The upper run of a rubber track would sag onto its beam, so one small roller holds it up. Two of these parts carry the roller's fixed axle, one at each end.

Take the beam's top face as z = 0 and the roller's axis as y = 0.
- Axle: z = 70, 132 long between its end faces, with an M16 thread in each end.
- The beam's top has a slot 126 wide below the roller, so only the strips beside it can bear a foot. The foot is welded on.
- The belt's inner face runs at z = 115.
- A guard ends at y = -155.
- Load: the belt's weight with jolts, 1 kN down on the roller, and 1 kN sideways on one bracket when the machine turns.
- Mud, stones and water all day.
- Needed: 400 a year.

The sideways push decides the shape, because the foot can only stand on a narrow strip beside the slot. I make the bracket long instead: a 10 mm plate of S355, 220 along the beam. One kilonewton at 70 above the foot is 70 N m, and a section of 220 x 10 sees 19 MPa from it.

The plate is 94 high, which leaves 21 under the belt, and its upper corners are rounded to 20. One 17.5 hole at z = 70 passes the M16 bolt into the axle. It is a plain laser-cut blank that needs no bend, and the same piece serves both ends of the axle.

The model, in CadQuery:

```python
"""Carrier bracket, drawn flat: x runs along the beam from the roller's axis, y is up with the beam's top at y = 270, and z is the plate's thickness."""

import cadquery as cq

CLEAR = {3: 3.4, 4: 4.5, 5: 5.5, 6: 6.6, 8: 9, 10: 11, 12: 13.5, 14: 15.5, 16: 17.5, 20: 22, 24: 26}
TRACK_R = 215
TRACK_CORE_R = 170
BEAM_T = 10
BEAM_Z1 = 270
CARRIER_R = 45
CARRIER_Z = TRACK_R + TRACK_CORE_R - CARRIER_R

bracket = (
    cq.Workplane("XY", origin=(0, BEAM_Z1, 0))
    .box(220, CARRIER_Z + 24 - BEAM_Z1, BEAM_T, centered=(True, False, False))
    .edges("|Z and >Y")
    .fillet(20)
    .faces(">Z")
    .workplane(origin=(0, CARRIER_Z, 0))
    .hole(CLEAR[16])
)

result = bracket
```
